Between an upright metal plate and a bought camera goes a spacer that also keeps the camera from turning. The datum is the plate's front face, at the centre of a 6.8 mm hole through which a 1/4-20 screw enters the camera's tripod thread. The screw is 19.05 mm long and starts behind a 1.6 mm washer and the 1.9 mm plate; it should enter the thread by 4 to 5 mm. The camera's lens axis must hang 29.1 mm in front of the plate, and the back of its flat clip, 37 mm wide, is 18 mm behind that axis. The plate has two 3.6 mm holes, 9 mm to each side and 9 mm below the screw. Camera and lens weigh 126 g. Stray reflections are unwelcome here, and 20 are made a year.

The lens position fixes the thickness: 29.1 less 18 is 11.1 mm. With that, the screw enters the camera by 4.45 mm, inside the range asked for.

A single screw would let the camera swing. Two cheeks stand 4 mm forward at the sides of the clip with 0.2 mm of play each, and they run the full 24 mm height, so the clip can lean between them by about 1° at most. Two 3 mm pegs on the back enter the plate's 3.6 mm holes and keep the spacer itself from turning by more than about 1.9°: 0.3 mm of play, 9 mm from the middle between them. Together that lets the camera lean by about 3° while the screw is loose, and the screw drags it round as it is tightened, so the camera is held upright until the screw is tight. They are 1.8 mm long, just short of the plate's 1.9 mm, so nothing stands out behind it.

Cheeks, pegs and block come out in one piece by powder printing. Black PA12 reflects little and needs no paint. The load is mostly the screw's clamping force, spread over a solid block 41.4 mm wide.

The part in FreeCAD (millimetres):

```python
"""Camera cradle. Origin on the plate's face at the tripod screw; its cheeks keep the camera's clip upright."""

import FreeCAD as App
import Part
from FreeCAD import Vector

PEG_D = 3
POST_X = 24
CLAMP_FRONT = 14
PLATE_X = POST_X + CLAMP_FRONT
PLATE_T = 1.9
PLATE_FRONT = PLATE_X + PLATE_T
LENS_X = 69
CLIP_W = 37
CLIP_X = -18
TRIPOD_Z = 163
CRADLE_Z, CRADLE_CHEEK, CRADLE_PEG = (149, 173), 2, 9

PLATE_PEG_HOLES = [(s * CRADLE_PEG, TRIPOD_Z - CRADLE_PEG) for s in (-1, 1)]
TRIPOD_HOLE = 6.8

thick = LENS_X + CLIP_X - PLATE_FRONT
low, high = (z - TRIPOD_Z for z in CRADLE_Z)
half = CLIP_W / 2 + 0.2

cradle = Part.makeBox(2 * (half + CRADLE_CHEEK), high - low, thick + 4, Vector(-half - CRADLE_CHEEK, low, 0))
cradle = cradle.makeFillet(1.5, [e for e in cradle.Edges if e.BoundBox.ZLength > thick])
cradle = cradle.cut(Part.makeBox(2 * half, 4 * high, 4 + 1, Vector(-half, -2 * high, thick)))
cradle = cradle.cut(Part.makeCylinder(TRIPOD_HOLE / 2, thick + 2, Vector(0, 0, -1)))
pegs = [
    Part.makeCylinder(PEG_D / 2, PLATE_T - 0.1, Vector(y, z - TRIPOD_Z, 0), Vector(0, 0, -1))
    for y, z in PLATE_PEG_HOLES
]
cradle = cradle.multiFuse(pegs).removeSplitter()

result = cradle
Part.show(result)
```
